Design the fixed body of a hollow robot joint drive. It holds the motor and carries the gear. Heights run from its mounting seat, z = 0, toward the output.

- Mount: a 112 mm bore 6 mm deep, with a 93 mm neck behind it. Depending on the joint, M4 screws come from behind (eight on a 101 mm circle from 22.5°) or go down into threads (eight on the same circle from 10°). A 3 mm dowel sits at 0°.
- Gear ring: 85 mm outside, seated at z = 8, twelve M4 screws on a 75 mm circle. A 66 mm lip reaches 1.5 mm below, with an O-ring round it.
- Output bell, which turns round the gear: underside at z = 9 over the flange, 90 mm inside up to z = 13 and 87 mm above. A rubber ring that seals the joint grips the flange's rim from z = 6 to 8.
- Shaft seal 35 × 42 × 4, front at z = 6. Bearing 30 × 42 × 7, front at z = 1.
- Stator 85 × 13, from z = −24.5 to −11.5; coils stand out 5.5 mm at each end.
- End plate 86 × 6, rear face at z = −37, held radially at three places. Behind it, the drive board's carrier is centred in the same 86 mm bore, 1.5 mm deep.
- Peak torque 140 N m. Grease on the gear side, dry behind.
- 600 a year.

The seats must share one axis, so this is a turned piece in 6061-T6, which also leads the motor's heat to the mount.

Bearing seat, coil room, stator bore and plate seat widen toward the rear: 42, 83, 85.05 and 86 mm. One chucking from that end can cut them all true. The stator is bonded, with 0.05 mm for glue. The bearing slides in an H6 seat.

A 92 mm barrel passes the 93 mm neck and leaves 3 mm of wall round the plate. The 8 mm flange carries both sets of holes, eight threaded and eight counterbored, so one housing suits either mount.

At the front a collar 4 mm high and 1.5 mm thick centres the gear ring by its outside. The O-ring's rebate, 69 mm wide, lies inside the gear screws, so grease cannot creep down their threads. Those threads run through a 13 mm web.

CAD program (CadQuery, mm):

```python
"""Large motor housing."""

import math
import cadquery as cq

SPIGOT_FIT = 0.08
CLOSE_FIT = 0.01  # H6/g5: the pilots that centre the gear and the motor shaft, and bearing rings that slide
BOND = 0.05  # glue gap, on the diameter
LEAD = 0.5  # lead-in chamfer
BREAK = 0.3  # broken edge
CLEAR = {2.5: 2.9, 3: 3.4, 4: 4.5, 5: 5.5, 6: 6.6}
HEAD_BORE = {2.5: 5.5, 3: 6, 4: 7.5, 5: 10}
DOWEL_D = 3
DOWEL_TRAP = 4.5  # blind holes keep the dowels out of a joint's gap
FLANGE_T = 8
FACE_M = 4
HEAD_SINK = 4.2
TUBE_WALL = 3
PILOT_SEAT = 2
GEAR_PILOT, COLLAR_WALL = 4, 1.5  # length of the collar and the two spigots that centre the gear; wall of the collar
LIP_PLAY = 0.2  # round the spline's short lip, which only backs an O-ring
CORD_W = 1.5
CORD_DEPTH = 0.8
SEAL_W = 4
SEAL_WEB = 1
BEARING_W = 7
SPRING_H = 1.5
SPRING_LIP = 1
ROTOR_OVER = 2
SHOULDER_W = 1
PLATE_T = 6
PLATE_SKIRT = 1.5
PLATE_ANGLES = (30, 150, 270)
PLATE_M = 3
PLATE_HEAD = 6.72
PLATE_SINK = 0.2

# z = 0 is the seat of the flange, and the output looks up
spigot, circle, deck = 112, 101, 8
spline_d, pilot = 85, 66
gear_bolts, gear_m = (75, 12, 0), 4  # a bolt circle: diameter, holes, angle of the first
stator, stack, winding = 85, 13, 5.5
bearing, seal = 42, 42
brake_d = 70

face_bolts, tube_bolts, face_pin = (circle, 8, 22.5), (circle, 8, 10), (circle, 1, 0)
collar, collar_top, rebate = spline_d + 2 * COLLAR_WALL, deck + GEAR_PILOT, pilot + 2 * CORD_W
seal_top = deck - PILOT_SEAT
front_top = seal_top - SEAL_W - SEAL_WEB
wall_z = front_top - BEARING_W + 1
stack_top = wall_z - 1 - winding
stack_z = stack_top - stack
rear_top = stack_z - ROTOR_OVER - SHOULDER_W
plate_z = rear_top - BEARING_W - SPRING_H - SPRING_LIP
plate_top = plate_z + PLATE_T
plate_d = brake_d + 16
barrel = plate_d + 2 * TUBE_WALL
end, coil_room, seat, web = plate_z - PLATE_SKIRT, stator - 2, bearing + CLOSE_FIT, bearing - 4


def half_section(*corners):
    """The outline of a turned piece: corners as (diameter, z) or (diameter, z, chamfer)."""
    points = []
    for i, (d, z, *size) in enumerate(corners):
        corner = cq.Vector(d / 2, z)
        if not size:
            points.append((corner.x, corner.y))
            continue
        for other in (corners[i - 1], corners[(i + 1) % len(corners)]):
            along = (cq.Vector(other[0] / 2, other[1]) - corner).normalized()
            point = corner + along * size[0]
            points.append((point.x, point.y))
    return cq.Workplane("XZ").polyline(points).close()


def polar(radius, angle):
    return radius * math.cos(math.radians(angle)), radius * math.sin(math.radians(angle))


def holes(ring, d, z0, z1):
    """Holes on a bolt circle, between two heights."""
    ring_d, count, start = ring
    return (
        cq.Workplane("XY", origin=(0, 0, z0))
        .polarArray(ring_d / 2, start, 360, count)
        .circle(d / 2)
        .extrude(z1 - z0)
    )


def radial(radius, angle, z):
    """A place on a barrel, with its z pointing outward."""
    return cq.Plane(origin=(*polar(radius, angle), z), xDir=(0, 0, -1), normal=(*polar(1, angle), 0))


housing = half_section(
    (barrel, end, LEAD), (barrel, 0),
    (spigot - SPIGOT_FIT, 0, LEAD), (spigot - SPIGOT_FIT, FLANGE_T, BREAK),
    (collar, FLANGE_T), (collar, collar_top, BREAK), (spline_d, collar_top, LEAD), (spline_d, deck),
    (rebate, deck), (rebate, deck - CORD_DEPTH), (pilot + LIP_PLAY, deck - CORD_DEPTH), (pilot + LIP_PLAY, seal_top),
    (seal, seal_top, LEAD), (seal, seal_top - SEAL_W), (web, seal_top - SEAL_W), (web, front_top),
    (seat, front_top), (seat, wall_z, LEAD), (coil_room, wall_z), (coil_room, stack_top),
    (stator + BOND, stack_top), (stator + BOND, plate_top), (plate_d, plate_top), (plate_d, end, LEAD),
).revolve(360, (0, 0, 0), (0, 1, 0))

housing = (
    housing
    .cut(holes(face_bolts, FACE_M, 0, FLANGE_T))  # screwed from inside an elbow
    .cut(holes(tube_bolts, CLEAR[FACE_M], 0, FLANGE_T))  # or down into a tube
    .cut(holes(tube_bolts, HEAD_BORE[FACE_M], FLANGE_T - HEAD_SINK, FLANGE_T))
    .cut(holes(face_pin, DOWEL_D, 0, DOWEL_TRAP))
    .cut(holes(gear_bolts, gear_m, wall_z, deck))
)
for angle in PLATE_ANGLES:
    housing = (
        housing
        .copyWorkplane(cq.Workplane(radial(barrel / 2, angle, plate_z + PLATE_T / 2)))
        .pushPoints([(0, 0)])
        .cskHole(CLEAR[PLATE_M], PLATE_HEAD + 2 * PLATE_SINK, 90, depth=2 * TUBE_WALL)
    )

result = housing
```
